- Core of a cassette's tape reel, which also carries the tape's lower edge.
- Datum: reel axis; z from the cassette's underside.
- Tape: 12.7 mm wide, wound on 26 mm diameter, up to radius 40.9.
- Recorder spindle, from below: needs a 17 mm socket with nine ribs reaching in to 14 mm.
- Shell floor at z 1.5, with a 32 mm hole, a collar 34.4 mm across up to z 2.9, and a cone 35.8 mm across at its foot.
- Brake pawl: its tip reaches in to radius 43.2, and is 2.1 mm wide at radius 44.5.
- Upper flange at z 18.7: spigot ring of radii 10.6 to 11.5, 0.6 deep; 1.8 mm keying hole 6 mm off axis.
- Wear button on z 17.7: 2 mm bore.
- Leader clamp: 12 mm wide, 13 high; barbs 13.2 across at 9.1 to 9.3 from the axis, toes at 8.4.
- Neighbouring reel 90 mm away.
- 20 million a year.

Tape does not wind evenly on a cone, so the winding face has no draft. Two mould slides form it, and their seam lies on a flat 0.1 mm below the face. Taut tape lies straight across the flat and touches the seam, but a seam less than 0.1 mm high does not stand out of the round. The flange's upper face falls 0.45 mm to its rim, to free the slides. The material is ABS.

The flange is 89 mm across and 1.2 mm thick. Its 60 notches, 2.4 x 1.5 mm, let the brake catch every 6 degrees. A ring of 36.6 mm bore rests on the floor round the cone, and a smaller ring hangs in the floor's hole against dust.

The core is hollow from below, round the ribbed socket. On top, a 1.8 mm stud takes the button, a 1.6 mm dowel keys the upper flange, and a tapered ridge melts into the flange's spigot. The clamp's channel is 12.4 mm wide, with 0.3 mm recesses behind two lips for the barbs.

CAD program (CadQuery, mm):

```python
"""Hub."""

import math
import cadquery as cq

WALL = 1.5
RIB = 1.2
DRAFT = 0.6
PLAY, FIT = 0.3, 0.1  # room for what moves, and for what is only located
SLOPE = math.tan(math.radians(DRAFT))
DIRECTOR_H = 0.3
HUB_R = 13
RIM_R = 11.6
FLANGE_R = 44.5
TEETH, NOTCH_W, NOTCH_DEPTH = 60, 2.4, 1.5  # of the brake
HUB_FOOT, FLANGE_Z, FLARE, HUB_FLOOR, HUB_DECK, RIM_Z, FLANGE_T, FLANGE_SPIGOT = 0.2, 3.6, 0.45, 4.8, 17.7, 18.7, 0.9, 0.6
DIRECTOR_TAPER, STUD_D, STUD_TOP, DOWEL, DOWEL_D = 30, 1.8, 19.5, (6, 0), 1.6  # the stud takes the button, the dowel keys the flange
SOCKET_R, SPLINES, SPLINE_R, SPINDLE_HOLE_R = 8.5, 9, 7, 16  # IEC 60774 spindle drive; estimated
RING_R = 19.5
RUNNING_FLOAT = 1
CHANNEL_W = 12.4
CHANNEL_R = 9.5
CLAMP_H = 13
CLAMP_TOE = 8.4
CLAMP_LIP = 9.3
BARB = 0.3
LEADER_T = 0.04
CHANNEL_FLOOR = CLAMP_TOE - 2 * FIT  # room under the clamp's toes, to press its barbs past the lips


def disc(radius, z0, z1, centre=(0, 0)):
    """A round body from z0 to z1, narrowing by the mould's draft."""
    height = abs(z1 - z0)
    cone = cq.Solid.makeCone(
        radius, radius - height * SLOPE, height,
        cq.Vector(*centre, z0), cq.Vector(0, 0, math.copysign(1, z1 - z0)),
    )
    return cq.Workplane(obj=cone)


def ring(radius, thickness, z0, z1, slope=SLOPE):
    """A ring from z0 to z1, thinning from both sides."""
    lean = abs(z1 - z0) * slope
    return (
        cq.Workplane("XZ")
        .polyline([(radius, z0), (radius - lean, z1), (radius - thickness + lean, z1), (radius - thickness, z0)])
        .close()
        .revolve(360, (0, 0, 0), (0, 1, 0))
    )


def block(x0, x1, y, z0, z1, level):
    """A box from -y to y, widening upward by the mould's draft; its sizes hold at the given level."""
    low, high = 2 * SLOPE * (z0 - level), 2 * SLOPE * (z1 - level)
    return (
        cq.Workplane("XY", origin=((x0 + x1) / 2, 0, z0))
        .rect(x1 - x0 + low, 2 * y + low)
        .workplane(offset=z1 - z0)
        .rect(x1 - x0 + high, 2 * y + high)
        .loft(ruled=True)
    )


half = CHANNEL_W / 2

# no draft, since tape cannot wind on a cone; a flat keeps the mould's seam from standing out of the round
flat_x = FIT - HUB_R
flat_y = math.sqrt(HUB_R**2 - flat_x**2)
hub = (
    cq.Workplane("XY", origin=(0, 0, HUB_FLOOR))
    .moveTo(flat_x, -flat_y)
    .threePointArc((HUB_R, 0), (flat_x, flat_y))
    .close()
    .extrude(RIM_Z - HUB_FLOOR)
    .faces(">Z")
    .workplane(origin=(0, 0, RIM_Z))
    .hole(2 * RIM_R, RIM_Z - HUB_DECK)
)

# the flange falls away from the tape toward its rim
flange = (
    cq.Workplane("XZ")
    .polyline([
        (0, FLANGE_Z),
        (RING_R + PLAY, FLANGE_Z),
        (FLANGE_R, FLANGE_Z - FLARE),
        (FLANGE_R, HUB_FLOOR - FLARE),
        (HUB_R + PLAY, HUB_FLOOR),
        (0, HUB_FLOOR),
    ])
    .close()
    .revolve(360, (0, 0, 0), (0, 1, 0))
)
notches = (
    cq.Workplane("XY")
    .polarArray(FLANGE_R, 0, 360, TEETH)
    .rect(2 * NOTCH_DEPTH, NOTCH_W)
    .extrude(HUB_FLOOR)
)
hub = hub.union(flange).cut(notches)

# Ridge that melts into the upper flange's spigot, stud and dowel
ridge_top = RIM_Z - FLANGE_SPIGOT + DIRECTOR_H
hub = (
    hub.union(ring(RIM_R - FIT, FLANGE_T, HUB_DECK, ridge_top, math.tan(math.radians(DIRECTOR_TAPER))))
    .union(disc(STUD_D / 2, HUB_DECK, STUD_TOP))
    .union(disc(DOWEL_D / 2, HUB_DECK, STUD_TOP, DOWEL))
)

# Dust ring, levelling ring, hollow, ribbed spindle socket
for radius, z in ((SPINDLE_HOLE_R - RUNNING_FLOAT, HUB_FOOT), (RING_R, WALL)):
    hub = hub.union(ring(radius, RIB, FLANGE_Z, z))

ceiling = HUB_DECK - RIB
wedge = [(0, 0), (HUB_R, -HUB_R), (HUB_R, HUB_R)]
solid_sector = (
    cq.Workplane("XY", origin=(0, 0, FLANGE_Z))
    .polyline(wedge)
    .close()
    .workplane(offset=ceiling - FLANGE_Z)
    .center(-math.sqrt(2) * SLOPE * (ceiling - FLANGE_Z), 0)
    .polyline(wedge)
    .close()
    .loft(ruled=True)
)
hub = hub.cut(disc(HUB_R - RIB, FLANGE_Z, ceiling).cut(solid_sector))
hub = hub.union(disc(SOCKET_R + RIB + FIT, ceiling, HUB_FOOT))

socket = disc(SOCKET_R, HUB_FOOT, ceiling)
spline = block(SPLINE_R, 2 * SOCKET_R - SPLINE_R, RIB / 2, HUB_FOOT, ceiling, HUB_FOOT)
for i in range(SPLINES):
    socket = socket.cut(spline.rotate((0, 0, 0), (0, 0, 1), i * 360 / SPLINES))
hub = hub.cut(socket)

# Channel in which the leader clamp catches behind two lips
middle = RIM_Z - CLAMP_H / 2  # its sizes hold at half height
channel = (
    block(CHANNEL_FLOOR, RING_R, half, HUB_FLOOR, RIM_Z, middle)
    .union(block(CHANNEL_FLOOR, CLAMP_LIP + LEADER_T, half + BARB, HUB_FLOOR, RIM_Z, middle))
    .cut(disc(CHANNEL_R + (middle - HUB_FLOOR) * SLOPE, HUB_FLOOR, RIM_Z))
)
hub = hub.cut(channel)

result = hub
```
